A pool robot sweeps with two half brushes on one axis. This part is the core of one half; 80,000 a year.

Distances count outward from the robot's centre plane. At the inner end it turns on a fixed journal of 49.7 mm diameter, which runs from a shoulder at 2.6 mm out to 13 mm and has a 0.8 mm root radius. At the outer end a gear drives it: a hexagon of 14 mm across flats reaches inward from 133 to 121 mm, and a 4 mm screw comes through it. A moulding stub may stand on the hexagon's tip, 4.8 mm from the axis.

Round it goes a slit rubber skin, from 6 to 133 mm, with a 55 mm bore that narrows to 52.7 mm at the outer end. It has three grooves inside, 90° apart and opposite or beside its slit. At the slit, pairs of barbed tabs, 12 mm long, point inward at 22, 50, 78 and 106 mm. A jam gives 2 N·m. The part runs flooded and must not trap air.

It is a tube of PP, which is light and stands pool water. The wall is 2.4 mm, and the mould's core leaves from the inner end. That open end is also the bearing: its 50.2 mm bore runs on the journal with 0.5 mm of play, and a 0.8 mm chamfer clears the journal's rounded root.

Near the outer end a web closes the tube and carries a hexagonal socket, 0.15 mm wider than the gear's hexagon, with a pilot hole for the screw behind it. A ring groove, 0.8 mm deep, clears the gear's moulding stub at any angle. Four 7 mm holes in the web let air out and water in.

Outside, the tube tapers by half a degree for release. Three low keys fit the skin's grooves and take the torque of a jam. Four slots take the pairs of tabs, whose barbs catch under the wall. A flange of 60 mm at the inner end stops the skin from creeping inward.

CAD program (CadQuery, mm):

```python
"""Roller."""

import math
import cadquery as cq

FINE_DRAFT, LEAST_DRAFT = 0.6, 0.52
RIB_ROOT_R = 0.8  # at the journal's root; the chamfer of the bore has the same size
BOSS_D = 8.2
PILOT_D = 3.2
ROLLER_FROM, ROLLER_TO, ROLLER_R, ROLLER_WEB = 3, 133, 27.5, 118
SKIN_FROM = 6
SKIN_R = 30
ROLLER_KEYS, HEX_AF = (90, 180, 270), 14  # keys: degrees from the skin's seam
GATE_R, GATE_RELIEF = 4.8, (3, 0.8)  # the gate in the brush gear's tip, and the groove that clears its stub: wide, deep
SEAM_GAP, SKIN_TABS, TAB_SIZE = 0.8, (22, 50, 78, 106), (12, 1.7)
TAN = lambda degrees: math.tan(math.radians(degrees))


def roller_keys():
    core = cq.Solid.makeCone(ROLLER_R - 1, ROLLER_R - 1 - 140 * TAN(LEAST_DRAFT), 140, cq.Vector(0, 0, ROLLER_FROM))
    key = (
        cq.Workplane("XY", origin=(ROLLER_R - 1.4, 0, SKIN_FROM))
        .rect(5.2, 3.8)
        .extrude(ROLLER_TO - SKIN_FROM, taper=LEAST_DRAFT)
        .cut(cq.Workplane(obj=core))
    )
    return [key.rotate((0, 0, 0), (0, 0, 1), angle) for angle in ROLLER_KEYS]


def tab_slots():
    """Through the roller's wall; each takes a tab from both edges of the skin."""
    length, width = TAB_SIZE[0] + 0.4, SEAM_GAP + 2 * TAB_SIZE[1]
    depth = 6
    spread = 2 * depth * TAN(FINE_DRAFT)
    return [
        cq.Workplane("YZ", origin=(ROLLER_R - 5, 0, z))
        .rect(width, length)
        .workplane(offset=depth)
        .rect(width + spread, length + spread)
        .loft(ruled=True)
        for z in SKIN_TABS
    ]


lean = lambda z: (z - ROLLER_FROM) * TAN(LEAST_DRAFT)
r = ROLLER_R
floor = ROLLER_WEB + 3

section = [
    (r - 2.4, ROLLER_FROM + RIB_ROOT_R),
    (r - 2.4 + RIB_ROOT_R, ROLLER_FROM),
    (SKIN_R, ROLLER_FROM),
    (SKIN_R, SKIN_FROM),
    (r, SKIN_FROM),
    (r - lean(ROLLER_TO), ROLLER_TO),
    (r - 3.4, ROLLER_TO),
    (r - 3.6, floor),
    (10.6, floor),
    (10.4, ROLLER_TO),
    (0, ROLLER_TO),
    (0, ROLLER_WEB - 9),
    (BOSS_D / 2, ROLLER_WEB - 9),
    (BOSS_D / 2 + 0.1, ROLLER_WEB),
    (r - 2.4 - lean(ROLLER_WEB), ROLLER_WEB),
]
roller = cq.Workplane("XZ").polyline(section).close().revolve(360, (0, 0, 0), (0, 1, 0))

for key in roller_keys():
    roller = roller.union(key)
for slot in tab_slots():
    roller = roller.cut(slot)

# hexagonal socket
socket_af = HEX_AF + 0.15
socket_depth = ROLLER_TO - floor
floor_af = socket_af - 2 * socket_depth * TAN(FINE_DRAFT)
socket = (
    cq.Workplane("XY", origin=(0, 0, floor))
    .polygon(6, 2 * floor_af / math.sqrt(3))
    .workplane(offset=socket_depth)
    .polygon(6, 2 * socket_af / math.sqrt(3))
    .loft(ruled=True)
)
roller = roller.cut(socket)

# the cored hole of a thread-forming screw
pilot = cq.Solid.makeCone(
    PILOT_D / 2, PILOT_D / 2 - 13 * TAN(FINE_DRAFT), 13, cq.Vector(0, 0, floor), cq.Vector(0, 0, -1)
)
roller = roller.cut(cq.Workplane(obj=pilot))

half_width, relief_depth = GATE_RELIEF[0] / 2, GATE_RELIEF[1]
relief = (
    cq.Workplane("XZ")
    .polyline([
        (GATE_R - half_width, floor),
        (GATE_R - half_width + 0.2, floor - relief_depth),
        (GATE_R + half_width - 0.2, floor - relief_depth),
        (GATE_R + half_width, floor),
    ])
    .close()
    .revolve(360, (0, 0, 0), (0, 1, 0))
)
roller = roller.cut(relief)

# let the air out
vents = (
    cq.Workplane("XY", origin=(0, 0, ROLLER_WEB - 1))
    .polarArray(18, 45, 360, 4)
    .circle(7 / 2)
    .extrude(5)
)
roller = roller.cut(vents)

result = roller
```
